- Identifies a slewing bearing for its whole life, read from inside the ring.
- Seat: the ring's plain bore, 552.5 mm radius. The datum is the middle of the plate's back.
- Fixings: two grooved pins, 3 x 6 mm with 5.2 mm heads, 25 mm to each side along the wall, in holes 7 mm deep.
- To one side, the mouth of a filling plug begins 34 mm from the datum and must stay free.
- The bore's nearer edge is 27 mm away.
- No load but vibration; rain, grease and -20 to +70 °C.
- 300 a year.

Aluminium 5052-H32 doesn't rust, rolls easily and takes paint. A few hundred plates a year don't pay for a blanking tool, so they are laser-cut, rolled, tumbled, painted and engraved.

A plate that is only painted is blank and can't identify a bearing. So a laser then engraves the maker's name, type and serial number in capitals 3.1 mm high, through the paint and 0.1 mm into the metal. They stand between the pin heads, where 50 - 5.2 = 44.8 mm is free. The program draws sample text; the laser's file puts in the real name and type, and each bearing's own number.

The plate is 60 x 26 mm. Its end is 30 mm from the middle, 4 mm short of the plug's mouth. Left flat, a plate of this length would stand 30² / (2 × 552.5) = 0.8 mm off the wall at its middle, so it is rolled to the bore's radius and lies close.

At 0.8 mm thick, it leaves 5.2 mm of each pin in the steel. The holes are 3.4 mm: the pins pass freely, and their 5.2 mm heads still cover the edge. The corners are rounded to 2 mm so they don't catch hands or hoses.

CAD program (build123d, mm):

```python
"""Type plate. Curved to the bore; the origin is the middle of its back, z faces the ring's axis."""

from build123d import *

BORE_R = 552.5
PLATE_L, PLATE_H, PLATE_T, PLATE_CORNER = 60, 26, 0.8, 2
RIVET_SPAN = 50
PLATE_HOLE = 3.4
MARKING = "MAKER'S NAME", "TYPE 1240.40", "SERIAL 0001"  # samples: the laser's file has the real ones
MARK_SIZE, MARK_STEP, MARK_DEPTH = 4.3, 6, 0.1  # this font size makes capitals 3.1 high


def plate_outline():
    with BuildSketch() as outline:
        RectangleRounded(PLATE_L, PLATE_H, PLATE_CORNER)
        with GridLocations(RIVET_SPAN, 0, 2, 1):
            Circle(PLATE_HOLE / 2, mode=Mode.SUBTRACT)
    return outline.sketch


def marking():
    """The engraved text, equally deep all along the curved face."""
    with BuildPart() as cut:
        with BuildSketch():
            for row, text in enumerate(MARKING):
                with Locations((0, (1 - row) * MARK_STEP)):
                    Text(text, MARK_SIZE)
        extrude(amount=PLATE_H)
        with Locations((0, 0, BORE_R)):
            Cylinder(BORE_R - PLATE_T + MARK_DEPTH, PLATE_H, rotation=(90, 0, 0), mode=Mode.INTERSECT)
    return cut.part


with BuildPart() as plate:
    with BuildSketch(Plane.XZ):
        with Locations((0, BORE_R)):
            Circle(BORE_R)
            Circle(BORE_R - PLATE_T, mode=Mode.SUBTRACT)
    extrude(amount=PLATE_H, both=True)
    with BuildSketch():
        add(plate_outline())
    extrude(amount=PLATE_H, both=True, mode=Mode.INTERSECT)
    add(marking(), mode=Mode.SUBTRACT)

result = plate.part
```
